To change the pitch of a spinning tail rotor, a servo moves this part along the rotor's shaft, 8.5 mm each way, while a sleeve turns inside it at 4,000 rpm on a 20 x 32 x 7 mm ball bearing. From the shaft's axis, a fixed 5 mm guide pin parallel to the shaft stands 32.5 mm below and must keep the part from turning; above, the servo's lever lies from 27 to 33 mm out, with a slot 5.1 mm wide, and pushes with 80 N, or 140 N at peak. In mid-travel a fixed plate is 15 mm from the bearing's middle plane; it works outdoors, and the yearly number is 30.

After 8.5 mm of travel, 6.5 mm remain between the bearing's middle plane and the plate. The ring is 10 mm thick, 5 mm to each side, so 1.5 mm stays free. It is milled from 7075-T6, because the walls are thin and the servo has to speed up every gram.

The bearing sits in a seat 8.5 mm deep with 4 mm of wall round it. A 1.5 mm floor with a 27 mm hole backs its outer ring, and two M3 screws on side lugs hold it in: their flanges reach over the outer ring, so no cover is needed.

An arm 12 mm wide runs down to an eye with a 5.2 mm hole, which slides on the guide pin. The arm's top takes a pressed 5 mm steel pin for the lever's slot, so the slot rubs on steel and not on aluminium.

The model, in CadQuery:

```python
"""Pitch ring. Doesn't turn: its eye runs on the guide pin, and the lever works the pin on its top."""

import math
import cadquery as cq

N7 = -0.02
GUIDE_PIN_R = 32.5
RING_SCREW_PCD, RING_SCREW_SEAT = 37.4, 8.5

RING_SCREWS = [(RING_SCREW_PCD / 2, 0), (-RING_SCREW_PCD / 2, 0)]  # their flanges hold the bearing's outer ring in

arm = (
    cq.Workplane("XY")
    .moveTo(-6, 26)
    .lineTo(-6, -GUIDE_PIN_R)
    .threePointArc((0, -GUIDE_PIN_R - 6), (6, -GUIDE_PIN_R))
    .lineTo(6, 26)
    .close()
    .extrude(5, both=True)
)
ears = cq.Workplane("XY").box(50, 12, 10).edges("|Z").fillet(2)

piece = cq.Workplane("XY").circle(20).extrude(5, both=True).union(arm).union(ears)

# The inside corners, where the arm and ears leave the ring
piece = (
    piece.edges("|Z")
    .filter(lambda e: abs(math.hypot(e.Center().x, e.Center().y) - 20) < 0.01)
    .fillet(4.5)
)

piece = (
    piece.faces(">Z")
    .workplane(origin=(0, 0, 5))
    .cboreHole(27, 32 + N7, 8.5)  # seat of a 6804 bearing
    .pushPoints(RING_SCREWS)
    .cboreHole(3, RING_SCREW_SEAT, 1.5)
    .pushPoints([(0, -GUIDE_PIN_R)])
    .hole(5.2)
)
piece = piece.cut(cq.Workplane("XZ", origin=(0, 26, 0)).circle(5 / 2).extrude(12))

result = piece
```
